The right half of a small camera aircraft's body meets its left half on the middle plane; x runs right from there, y aft, z up from the ground. It joins a camera frame at y 39, a 19.5 mm boom socket entering 24 mm from y 446 at z 47, a wing rib from x 93 to 104 (y 166 to 351), its latch housing at y 244 reaching in to x 66, round a 10 mm spar at y 209, z 59, a skid at x 40 (y 87 to 167), a 12 mm mast foot at y 390, z 59, a 4 mm aerial rising at 50° from x 55, y 105, z 79, and hatches over y 84 to 357 with 6 mm magnets at y 89.5, 220 and 232 and, at the rear end, a tongue 24 mm wide and 5 mm thick. Inside lie 2 mm floors at z 19 (to x 45, y 46 to 237) and z 30 (to x 35, y 242 to 344.5), a 2 mm boom bulkhead at y 378 and a speed controller at y 308, z 17, over an outlet for cooling air in the belly; the front floor presses down with 24 N, the wing lifts 35 N, and 3,000 light, knock-proof halves are needed yearly.

Low mass and hard landings point to bead foam, and the volume pays for a mould. The half is open at the middle plane, so its hollow can be drawn sideways. This limits the wing stub's hollow under the bridge between the hatchways. With a 4.5 mm wall there too, it would rise up to 4 mm above the bridge's underside at z 71, from x 21.5 outward, and catch the core. So it stops at z 71 from y 205 to 238, and the foam above it is thicker there.

Walls are 3.8 mm, and 4.5 mm in the wing stub. Foam stays solid where something bears on it. The front floor's edge rests on a shelf 4 mm wide and 191 mm long: 24 N over that area is 0.03 MPa, which foam carries easily. A 20 mm long block holds the mast's foot and backs the boom's bulkhead.

A 5 mm ledge runs round the hatchway to seat the lids, and a bridge across its middle ties the two sides together where the lids meet. It also gives two of the magnets their seats.

Slots for the floors are moulded in, so they locate themselves as the halves close. The aerial's hole slants across the mould's draw and is drilled afterwards.

The part in CadQuery (millimetres):

```python
"""Pod right. Drawn as the left half and then mirrored: x runs left here, so the part lies at negative x."""

import math
from functools import cache
import cadquery as cq

nose_rows = [(4, 15, 45, 55, 42, 44, 67, 63), (20, 12, 47, 57, 44, 46, 68.5, 73), (39, 10, 49, 58.5, 45, 48, 70, 80.5)]
pod_rows = [nose_rows[-1], (85, 7, 50, 60, 48, 52, 82, 92), (130, 6, 50, 61, 50, 54, 88, 99), (180, 6, 50, 61, 52, 54, 89, 101),
            (230, 6, 49, 61, 52, 54, 86, 98), (280, 9, 47, 59, 52, 52, 81, 93), (330, 14, 42, 54, 52, 47, 75, 86),
            (380, 21, 30, 42, 50, 37, 69, 78), (420, 27, 19, 28, 48, 25, 63, 71), (446, 32, 11, 17, 47, 14, 58, 62)]
pod_rear = pod_rows[-1][0]
hatch_plan = [(48, 84), (50, 130), (50, 226), (48, 280), (44, 330), (39, 357)]
hatch_drop = 8
hatch_gap = 0.3
magnet_ys, magnet_d, magnet_h = (89.5, 220, 232), 6, 3
tongue_w = 24
tongue_t = 5
pod_wall = 3.8
stub_wall = 4.5
stub_inset = 2.5
ledge_w, ledge_t, bridge_ys, bridge_z, room_ys = 5, 5, (205, 238), 71, (43, 422.5)
mouth_half, mouth_zs, outlet_half, outlet_ys = 40.5, (17, 60), 12, (298, 334)
ply, tray_z, tray_half, tray_ys = 2, 19, 45, (46, 237)
deck_z = 30
deck_half = 35
deck_ys = (242, 344.5)
mast_block = 20
mast_way = 6
skid_x = 40
skid_z = 9.5
skid_rows = [(87, 3.5, 2), (97, 5.5, 7), (111, 6, skid_z), (135, 6, 7), (167, 3.5, 2)]  # y, half width, depth
aerial_root, aerial_rise = (55, 105, 79), 50
edge_t = 3  # the thinnest trailing edge that bead foam fills
camber = 0.14
wing_rows = [(104, 166, 351, 60, 50, 24), (217, 170, 341, 60, 50, 22), (400, 182, 326, 59, 50, 18), (565, 196, 312, 58, 50, 15),
             (576, 199, 311, 59, 52, 13), (586, 208, 313, 61, 55, 10), (594, 230, 315, 64, 60, 7), (598, 262, 316, 66, 64, 5), (600, 290, 314, 66, 66, 4)]
stub_rows = [(24, 95, 424, 54, 47, 44), (34, 95, 400, 54, 47, 44), (45, 95, 383, 54, 48, 44), (56, 100, 371, 55, 49, 42), (63, 124, 365, 56, 49, 37),
             (72, 145, 359, 58, 50, 32), (82, 158, 355, 59, 50, 28), (93, 164, 352, 60, 50, 25.5), wing_rows[0]]
joint_x = wing_rows[0][0]
web_t = 1.4
pod_rib_x = 93
rib_wall = 1.2
pod_diamond = (66, 8, 33)
spar_y = 209
spar_z = 59
carry_d = 10
plug_y = 225.5
flange_t = 1.3
collar_ys = (spar_y + 5, plug_y + 10.8)
collar_h = 14
latch_y = 244
latch_w = 12.6
latch_floor = 61
latch_end = 71
esc_size = (16, 34, 6)
boom_z = 47
boom_d = 16
sleeve_l = 24
fin_rs = (13.4, 11.8)
fin_t = 1.4
mast_y = 390
mast_z = 59
mast_d = 13
mast_flat = (3, 5)
rear_esc_at = (0, 308, 17.3)
tray_top = tray_z + ply
mast_block_ys = (mast_y - mast_block / 2, mast_y + mast_block / 2)
aerial_frame = cq.Plane(cq.Location(aerial_root, (0, 90 - aerial_rise, 0)))


def brick(xs, ys, zs):
    return cq.Workplane(origin=(xs[0], ys[0], zs[0])).box(xs[1] - xs[0], ys[1] - ys[0], zs[1] - zs[0], centered=False)


def peg(start, end, d, end_d=None):
    """A cylinder, or a cone, between two points."""
    start = cq.Vector(start)
    way = cq.Vector(end) - start
    if end_d:
        return cq.Workplane(obj=cq.Solid.makeCone(d / 2, end_d / 2, way.Length, start, way))
    return cq.Workplane(obj=cq.Solid.makeCylinder(d / 2, way.Length, start, way))


def drilling(at, along, d, depth):
    """A drilled hole, with its point beyond that depth."""
    hole = (
        cq.Workplane("XZ")
        .polyline([(0, -2), (d / 2, -2), (d / 2, depth), (0, depth + 0.3 * d)])
        .close()
        .revolve(360, (0, 0), (0, 1))
    )
    return cq.Workplane(obj=hole.val().moved(cq.Location(cq.Plane(at, normal=along))))


def row_at(rows, s):
    """The row at s, on curves that pass through the given rows and never overshoot them."""
    rates = [[(v - u) / (b[0] - a[0]) for u, v in zip(a, b)] for a, b in zip(rows, rows[1:])]
    slopes = [rates[0], *([2 * p * q / (p + q) if p * q > 0 else 0 for p, q in zip(a, b)] for a, b in zip(rates, rates[1:])), rates[-1]]
    k = max(0, min(len(rows) - 2, sum(r[0] <= s for r in rows) - 1))
    h = rows[k + 1][0] - rows[k][0]
    t = (s - rows[k][0]) / h
    return [(1 + 2 * t) * (1 - t) ** 2 * a + t * (1 - t) ** 2 * h * p + t * t * (3 - 2 * t) * b + t * t * (t - 1) * h * q
            for a, b, p, q in zip(rows[k], rows[k + 1], slopes[k], slopes[k + 1])]


def lofted(section, rows, count=18, **sizes):
    """A smooth solid through sections at even steps along the rows."""
    run = [0]
    for a, b in zip(rows, rows[1:]):
        run.append(run[-1] + math.hypot(b[0] - a[0], max(abs(v - u) for u, v in zip(a[1:], b[1:])) / 2))
    rows = [(s, *row) for s, row in zip(run, rows)]
    sections = [section(*row_at(rows, run[-1] * k / (count - 1))[1:], **sizes) for k in range(count)]
    return cq.Workplane(obj=cq.Solid.makeLoft(sections))


def curves(runs):
    return cq.Wire.assembleEdges([cq.Edge.makeBezier(list(run)) if len(run) > 2 else cq.Edge.makeLine(*run) for run in runs])


def pod_section(y, belly, chine, wide, waist, eave, eave_z, ridge, wall=0, whole=True):
    """Shallow V belly, round chine, bulging side, round eave, and a crowned roof with a crease down its middle."""
    toward = lambda p, q, f: p + (q - p) * f
    keel, low = cq.Vector(0, y, belly + wall), cq.Vector(chine - 0.9 * wall, y, belly + wall + 0.05 * chine)
    side, high, top = cq.Vector(wide - wall, y, waist), cq.Vector(eave - 0.9 * wall, y, eave_z - wall), cq.Vector(0, y, ridge - 1.1 * wall)
    crown = cq.Vector(0.4 * eave, y, top.z - 0.25 * (ridge - eave_z))
    a, b, c, d = toward(low, keel, 0.22), toward(low, side, 0.25), toward(high, side, 0.2), toward(high, crown, 0.24)
    runs = [(keel, a), (a, low, b), (b, toward(b, side, 0.9), toward(c, side, 0.9), c), (c, high, d),
            (d, crown, top + cq.Vector(0.14 * eave, 0, -0.07 * (ridge - eave_z)), top)]
    return curves(runs + ([[cq.Vector(-p.x, y, p.z) for p in run[::-1]] for run in runs[::-1]] if whole else [(top, keel)]))


def foil_point(u, face, x, lead, trail, z_lead, z_trail, thick, bow=camber, wall=0):
    """On the upper (1) or lower (-1) face of a NACA four-digit section with a blunt tail, at the share u of its chord; wall sets it in."""
    edge = edge_t + 0.05 * max(0, x - wing_rows[4][0])  # keeps its thickness where the tip curls up
    half = 5 * (thick - 0.3 * edge) * (0.2969 * u ** 0.5 - 0.126 * u - 0.3516 * u ** 2 + 0.2843 * u ** 3 - 0.1036 * u ** 4) + edge / 2 * u
    middle = z_lead + (z_trail - z_lead) * u + bow * thick * u * (1 - u) * (5.4 - 3.4 * u)
    return cq.Vector(x, lead + (trail - lead) * u + wall * (1 - u) ** 8, middle + face * (half - wall * math.tanh(6 * u ** 0.5)))


def foil(*row, end=1, **sizes):
    points = [foil_point(end * (k / 10) ** 2, math.copysign(1, k), *row, **sizes) for k in range(-10, 11)]
    return cq.Wire.assembleEdges([cq.Edge.makeSpline(points, parameters=list(range(21))), cq.Edge.makeLine(points[-1], points[0])])


@cache
def stub_skin(wall=0, end=1, inboard=0):
    """The fairing from pod to wing; `inboard` sets it in further where it sweeps forward."""
    return lofted(foil, [(x - inboard * min(1, (joint_x - x) / 30), *row) for x, *row in stub_rows], 24, wall=wall, end=end)


def seat_z_at(y):
    return row_at(pod_rows, y)[6] - hatch_drop


def under_seat(lift=0):
    """All that lies below the hatches' seat, which follows the eaves."""
    line = [(y, seat_z_at(y) + lift) for y in range(50, 391, 34)]
    return (
        cq.Workplane("YZ", origin=(-90, 0, 0))
        .spline(line, parameters=list(range(len(line))))
        .lineTo(line[-1][0], 0)
        .lineTo(line[0][0], 0)
        .close()
        .extrude(180)
    )


def round_corner(side, y, way, r):
    """The share of the side's length at which its round corner begins, and the arc from there to the straight end at y."""
    def centre(share):
        along = side.tangentAt(share)
        return side.positionAt(share) + cq.Vector(-along.y, along.x, 0) * r

    outer, inner = (0, 0.5) if way > 0 else (1, 0.5)
    for _ in range(40):
        share = (outer + inner) / 2
        if way * (centre(share).y - y) < r:
            outer = share
        else:
            inner = share
    middle, start = centre(share), side.positionAt(share)
    end = cq.Vector(middle.x, y, middle.z)
    halfway = middle + ((start - middle) + (end - middle)).normalized() * r
    return share, cq.Edge.makeThreePointArc(start, halfway, end)


def hatch_outline(inset, ys=(hatch_plan[0][1], hatch_plan[-1][1])):
    """The hatches seen from above, between two stations, set in all round."""
    rows = [(y, x) for x, y in hatch_plan]
    stations = [ys[0] + inset + (ys[1] - ys[0] - 2 * inset) * k / 8 for k in range(9)]
    side = cq.Edge.makeSpline([cq.Vector(row_at(rows, y)[1] - inset, y, 55) for y in stations])
    r = 6 - min(inset, 1)
    first, front_arc = round_corner(side, stations[0], 1, r)
    last, rear_arc = round_corner(side, stations[-1], -1, r)
    half = [front_arc, side.trim(side.paramAt(first), side.paramAt(last)), rear_arc]
    front, rear = [cq.Edge.makeLine(p, cq.Vector(-p.x, p.y, p.z)) for p in (front_arc.endPoint(), rear_arc.endPoint())]
    outline = cq.Wire.assembleEdges([*half, rear, *[edge.mirror("YZ") for edge in half[::-1]], front])
    return cq.Workplane(obj=cq.Solid.extrudeLinear(outline, [], cq.Vector(0, 0, 55)))


def hatch_room():
    return hatch_outline(0).cut(under_seat())


def magnet_seats():
    return [peg((0, y, seat_z_at(y) - magnet_h), (0, y, seat_z_at(y) + magnet_h), magnet_d + 0.1) for y in magnet_ys]


def tongue_slot():
    """Through the wall behind the rear hatch; its floor lies low, so that the tongue can tip."""
    y = hatch_plan[-1][1]
    return brick((-1, tongue_w / 2 + hatch_gap), (y - 1, y + ledge_t + 1), (seat_z_at(y) - 0.5, seat_z_at(y) + tongue_t + 1.5 * hatch_gap))


pod_socket = cq.Plane((0, pod_rear, boom_z), (1, 0, 0), (0, 1, 0))


def socket_fins(length, play=0):
    """The two fins that key a socket in its foam and spread its load; the collar's rim is at the pod's rear."""
    return (
        cq.Workplane(pod_socket)
        .rect(2 * fin_rs[0] + play, fin_t + play)
        .workplane(offset=-length)
        .rect(2 * fin_rs[1] + play, fin_t - 0.018 * length + play)
        .loft()
    )


def socket_seat(length):
    return [peg((0, pod_rear + 1, boom_z), (0, pod_rear - length, boom_z), 19.5, 19.46 - 0.021 * length), socket_fins(length, 0.1)]


def mast_seat():
    """The mast's foot has a flat, which points compass and probe straight ahead."""
    flat = brick((-10, 10), (mast_y + mast_flat[0] + 0.05, mast_y + 10), (mast_z - 1, mast_z + mast_flat[1]))
    return peg((0, mast_y, mast_z), (0, mast_y, 90), mast_d - 0.3).cut(flat)


def pod_inside(wall):
    return lofted(pod_section, pod_rows, wall=wall)


def pod_room():
    """The pod's hollow, which leaves a ledge round the hatches, shelves for tray, deck and rear speed controller and a block for the mast"""
    ledge = brick((-70, 70), (hatch_plan[0][1] - ledge_t, hatch_plan[-1][1] + ledge_t), (50, 110)).cut(under_seat(-ledge_t))
    room = pod_inside(pod_wall).intersect(brick((-1, 70), room_ys, (0, 110))).cut(ledge)
    for block in (
        brick((-2, 70), bridge_ys, (bridge_z, 110)),
        brick((-2, 70), mast_block_ys, (boom_z + boom_d / 2 + 0.1, 110)),
        brick((outlet_half, 70), (rear_esc_at[1] - esc_size[0] / 2, rear_esc_at[1] + esc_size[0] / 2), (0, rear_esc_at[2])),
        brick((skid_x - 9, 70), (skid_rows[0][0], skid_rows[-1][0] + 3), (0, skid_z + 3.2)),
        brick((tray_half - 4, 70), (40, tray_ys[1] + 3), (0, tray_top + 3)),
        brick((deck_half - 4, 70), (deck_ys[0] - 3, deck_ys[1] + 3), (deck_z - 3, deck_z + ply + 3)),
    ):
        room = room.cut(block)
    return room


def pod_openings():
    """Hatchways, the mouth behind the nose, slots, the ways aft and the outlet for cooling air"""
    hatchways = (magnet_ys[0] + 0.5, bridge_ys[0] + ledge_w), (bridge_ys[1] - ledge_w, hatch_plan[-1][1])
    return [hatch_room(), *[hatch_outline(ledge_w, ys) for ys in hatchways], brick((-1, mouth_half), (30, room_ys[0] + 0.5), mouth_zs),
            brick((-1, tray_half + 0.1), tray_ys, (tray_z, tray_top)), brick((-1, deck_half + 0.1), deck_ys, (deck_z, deck_z + ply)),
            *socket_seat(sleeve_l), mast_seat(), brick((-1, mast_way / 2), (mast_block_ys[0] - 1, mast_y + 2), (boom_z, mast_z + 1)),
            brick((-1, outlet_half), outlet_ys, (0, 22)), *magnet_seats(), tongue_slot()]


def rib_pockets():
    return [latch_channel(rib_wall + 0.1), peg((joint_x - 7.5, spar_y, spar_z), (joint_x, spar_y, spar_z), carry_d + 2.8), plug_collar(0.1)]


def rib_plan(band_x, diamond, grow=0):
    """A root rib seen from above: a band round the wing, and on top half a diamond round the latch."""
    tip_x, tip_half, foot_half = diamond
    band, tip, back = band_x - grow, tip_x - grow, joint_x + 1
    half = [(back, foot_half + grow), (band, foot_half + grow), (tip, tip_half + grow)]
    top = (
        cq.Workplane(origin=(0, 0, 64))
        .polyline([(x, latch_y + y) for x, y in half] + [(x, latch_y - y) for x, y in half[::-1]])
        .close()
        .extrude(26)
        .edges("|Z and <X")
        .fillet(7)
    )
    return brick((band, back), (140, 380), (30, 90)).union(top)


def latch_channel(wall=0):
    """The latch's room in the pod rib, or with wall its outside; it narrows inboard."""
    half, low = latch_w / 2 + 0.25 + wall, latch_floor - wall
    ends = [(latch_end - 0.6 - wall, half, low + 0.2), (joint_x + 1, half + 0.4, low - 0.2)]
    return cq.Workplane(obj=cq.Solid.makeLoft([
        cq.Wire.makePolygon([cq.Vector(x, latch_y - y, z), cq.Vector(x, latch_y + y, z), cq.Vector(x, latch_y + y, 85), cq.Vector(x, latch_y - y, 85)], close=True)
        for x, y, z in ends
    ]))


def plug_collar(grow=0):
    """The thicker part of the rib's web, behind the wing's connector; `grow` makes it the pocket in the foam."""
    return brick((joint_x - (web_t + flange_t + grow), joint_x), (collar_ys[0] - grow, collar_ys[1] + grow),
                 (spar_z - collar_h / 2 - grow, spar_z + collar_h / 2 + grow))


aerial_holes = [(aerial_frame.origin, aerial_frame.zDir * -1, 4, 28)]


def make_pod_left():
    pod = lofted(pod_section, pod_rows, whole=False).union(stub_skin())
    pod = pod.cut(rib_plan(pod_rib_x, pod_diamond, 0.1).cut(stub_skin(rib_wall + 0.05, 0.86)))
    pod = pod.cut(brick((joint_x - web_t, joint_x + 1), (140, 380), (30, 90)))
    # The stub's hollow stops level with the bridge's underside, so that the core can be drawn sideways
    pod = pod.cut(stub_skin(stub_wall, 0.8, stub_inset).cut(brick((0, joint_x), bridge_ys, (bridge_z, 110))))
    for room in (pod_room(), *pod_openings(), *rib_pockets()):
        pod = pod.cut(room)
    pod = pod.cut(brick((skid_x - 6.2, 70), (skid_rows[0][0], skid_rows[-1][0]), (0, skid_z)))
    for hole in aerial_holes:
        pod = pod.cut(drilling(*hole))
    return pod


result = make_pod_left().mirror("YZ")
```
